Under the flux hopper of a welding tractor, this part forms the outlet and houses the shut-off: a turning plug, 24.9 mm thick with a 17 mm port, on a horizontal axis. That axis is the datum.

The hopper is 1.2 mm steel sheet and narrows to a mouth 22 mm square, 25 mm above the axis, to which the part is joined for good and without leaks. The plug's collar, 36 mm across, and, opposite, its spring washer bear on two flat faces 30 mm apart. A 4 mm stop pin is needed in the collar's face, 15 mm below the axis and 7 mm to the right, seen from the collar's side. A rubber hose of 20 mm bore is pushed on from below, and its end comes up to 24 mm under the axis. Flux is gritty and must run freely. 300 a year.

A tight, lasting joint to thin steel sheet means welding, so the spout is mild steel S235. It is turned from bar, and the gate's bore and flats are milled.

The body is 40 mm across. Its top lies 24 mm above the axis, where the hopper's sloping walls end, and a 4 mm chamfer makes room for the weld. A straight 17 mm bore matches the plug's port, so an open gate leaves no step in the flow. Above it there is one: the spout's flat top stands inside the hopper's square mouth as a ledge, 2.5 mm wide at the sides and 7 mm in the corners. A little flux stays lying there, and the rest runs over it.

The 25 mm cross bore gives the plug 0.1 mm of clearance. It leaves 7.5 mm of wall on either side in the middle, but the body is round, and at the flats only 0.7 mm is left. Collar and washer therefore bear mainly above and below the bore, where the flats are wide. Two flats, 30 mm apart, seat the collar and the spring washer. The stop pin's 4 mm hole is 7 mm deep and keeps 2 mm of metal to the plug's bore.

At the bottom a 20 mm spigot, 22 mm long, takes the hose and its clip. Its wall is 1.5 mm thick, which keeps the bore at 17 mm to the end.

The part in build123d (millimetres):

```python
"""Flux spout, built about the plug's axis (z = 0). HOPPER_MOUTH, GATE_Z and SPOUT_END are heights above the machine's feed roll axis, 27 below the plug's."""

import math
from build123d import *

Y = Vector(0, 1, 0)
CUT = Mode.SUBTRACT
LEAD_IN = 0.5
HOPPER_MOUTH = 52
GATE_D = 25
GATE_Z = 27
SPOUT_D = 40
SPOUT_END = 4
HOSE_BORE = 20
GATE_STOP = (16.5, 155)


def polar(r, angle):
    return r * math.cos(math.radians(angle)), r * math.sin(math.radians(angle))


def block(xs, ys, zs, mode=Mode.ADD):
    with Locations([(sum(xs) / 2, sum(ys) / 2, sum(zs) / 2)]):
        Box(*(abs(b - a) for a, b in (xs, ys, zs)), mode=mode)


def outline(*corners):
    """A sketch through corners (u, v) or (u, v, radius)."""
    points = [c[:2] for c in corners]
    if sum(a[0] * b[1] - a[1] * b[0] for a, b in zip(points, points[1:] + points[:1])) < 0:
        points.reverse()
    with BuildSketch(mode=Mode.PRIVATE) as sketch:
        Polygon(*points, align=None)
        for u, v, radius in (c for c in corners if len(c) == 3):
            fillet(sketch.vertices().sort_by_distance((u, v, 0))[0], radius)
    return sketch.sketch


def turned(*corners, place=Location(), mode=Mode.ADD):
    """Revolves a section about z; its corners are (diameter, z) or (diameter, z, chamfer)."""
    points, section = [Vector(c[0] / 2, c[1]) for c in corners], []
    for k, (corner, p) in enumerate(zip(corners, points)):
        sides = (points[k - 1], points[(k + 1) % len(points)])
        section += [p + (q - p).normalized() * corner[2] for q in sides] if len(corner) == 3 else [p]
    revolve(place * (Plane.XZ * outline(*((p.X, p.Y) for p in section))), Axis.Z.located(place), mode=mode)


def drilled(point, way, d, depth, lead_in=0.0):
    mouth = [(d + 2 * lead_in, 0), (d, lead_in)] if lead_in else [(d, 0)]
    turned((0, 0), *mouth, (d, depth), (0, depth), place=Location(Plane(point, z_dir=way)), mode=CUT)


top, end = HOPPER_MOUTH - 1 - GATE_Z, SPOUT_END - GATE_Z
with BuildPart() as spout:
    turned((17, end - 22), (HOSE_BORE, end - 22, LEAD_IN), (HOSE_BORE, end), (SPOUT_D, end, 2), (SPOUT_D, top, 4), (17, top))
    drilled((0, -SPOUT_D / 2, 0), Y, GATE_D, SPOUT_D)
    for side in (-1, 1):
        block((-20, 20), (side * 15, side * 21), (-19, 19), CUT)
    z, x = polar(*GATE_STOP)
    drilled((x, -15, z), Y, 4, 7)

result = spout.part
```
